A thumb slides this part up to fill a pipette and down to empty it. Taking the point midway between two opposed 3 mm valve rods as datum, the rod ends stand 1.3 mm above and below, and each must be pushed 4.7 mm against at most 6.2 N; a 7.2 mm vertical tube centred 9 mm in front blocks the direct way, and the opening behind it ends 3.5 mm behind the axis and is entered from the side. The front wall has an upright slot 19 x 4.8 mm centred 8 mm below the datum, its inner face 14.7 mm and its outer face 17 to 20 mm in front, with rails 16.4 mm apart behind it; the part must keep the slot covered, run dry, and bear 50 N from the thumb at either end.

The force has to go round the tube, so the lever is a hook: a plate in front, a cheek down one side and a finger behind, between the rods. Acetal slides dry on its neighbours, and one injection moulding makes the whole shape.

The finger is 2 mm thick, which leaves 0.3 mm to each rod, so both valves can shut fully. As a cantilever of 5.6 mm, 7.3 mm wide and 2.1 mm thick at its root, it sees 6.2 × 5.6 / 5.4 = 6 MPa.

The stub's foot is 9 mm long in the 19 mm slot. It stops the lever after 5 mm each way, so the thumb's 50 N goes into the wall and not into the finger. At the 4.4 mm stub, 6 mm below its tip, that load gives 300 / 8.4 = 36 MPa, against about 65 at yield.

The plate is 16 mm wide and 34 mm long. It reaches 15 mm above and 19 mm below the stub, so the slot stays covered at both ends.

The model, in CadQuery:

```python
"""Lever. About the middle of its finger, which hooks behind the riser between the two stems."""

import cadquery as cq

DRAFT = 0.01
RUN = 0.15
SLOT_Z, SLOT_L, SLOT_W = 45, 19, 4.8
VALVE_Z = 53
TRAVEL = 5
END_PLAY = 0.5
FINGER_T = 2
ROD_D = 3
RISER_Y = -9
RISER_D = 7.2
WINDOW = FINGER_T / 2 + TRAVEL + END_PLAY
STUB_D, STUB_Y, STUB_R = 4.4, -24, 1.8
FOOT_Y, FOOT_BLEND = -16, 2  # the stub's foot, deep in the slot
PLATE_W, PLATE_T, PLATE_UP, PLATE_DOWN, CHEEK_T, FINGER_FRONT, FINGER_BACK = 16, 1.8, 15, 19, 2.4, -4.5, 2.8
PLATE_Y = RISER_Y - RISER_D / 2 - RUN

half, stub_z, face, root = PLATE_W / 2, SLOT_Z - VALVE_Z, PLATE_Y - PLATE_T, PLATE_Y - PLATE_T / 3
lean, bottom, top = DRAFT * half, stub_z - PLATE_DOWN, stub_z + PLATE_UP

# its foot meets the slot's ends, so the finger carries no more than a spring
stub = (
    cq.Workplane("XY")
    .moveTo(0, root)
    .lineTo(SLOT_L, root)
    .lineTo(SLOT_L, FOOT_Y)
    .lineTo(STUB_D / 2 + FOOT_BLEND, FOOT_Y)
    .tangentArcPoint((-FOOT_BLEND, -FOOT_BLEND))
    .lineTo(STUB_D / 2, STUB_Y + STUB_R)
    .tangentArcPoint((-STUB_R, -STUB_R))
    .lineTo(0, STUB_Y)
    .close()
    .revolve(360, (0, 0), (0, 1))
    .intersect(
        cq.Workplane("XZ")
        .slot2D(SLOT_L - 2 * TRAVEL, SLOT_W - 2 * RUN, 90)
        .extrude(-STUB_Y)
    )
)

# plate that covers the slot at both ends of the travel
plate = (
    cq.Workplane("XY")
    .workplane(offset=bottom)
    .polyline([(-half, PLATE_Y - lean), (-half, face + lean), (0, face), (half, face + lean), (half, PLATE_Y + lean)])
    .close()
    .extrude(top - bottom)
)

cheek = (
    cq.Workplane("YZ")
    .workplane(offset=half)
    .polyline([
        (root, bottom),
        (FINGER_FRONT, -WINDOW),
        (FINGER_BACK, -FINGER_T),
        (FINGER_BACK, FINGER_T),
        (FINGER_FRONT, FINGER_T),
        (root, top),
    ])
    .close()
    .extrude(-CHEEK_T)
)

finger = (
    cq.Workplane("XZ")
    .workplane(offset=-FINGER_BACK)
    .polyline([
        (x, side * (FINGER_T / 2 + DRAFT * x))
        for x, side in ((-ROD_D, -1), (half - 1, -1), (half - 1, 1), (-ROD_D, 1))
    ])
    .close()
    .extrude(FINGER_BACK - FINGER_FRONT)
)

result = plate.union(cheek).union(finger).union(stub.translate((0, 0, stub_z)))
```
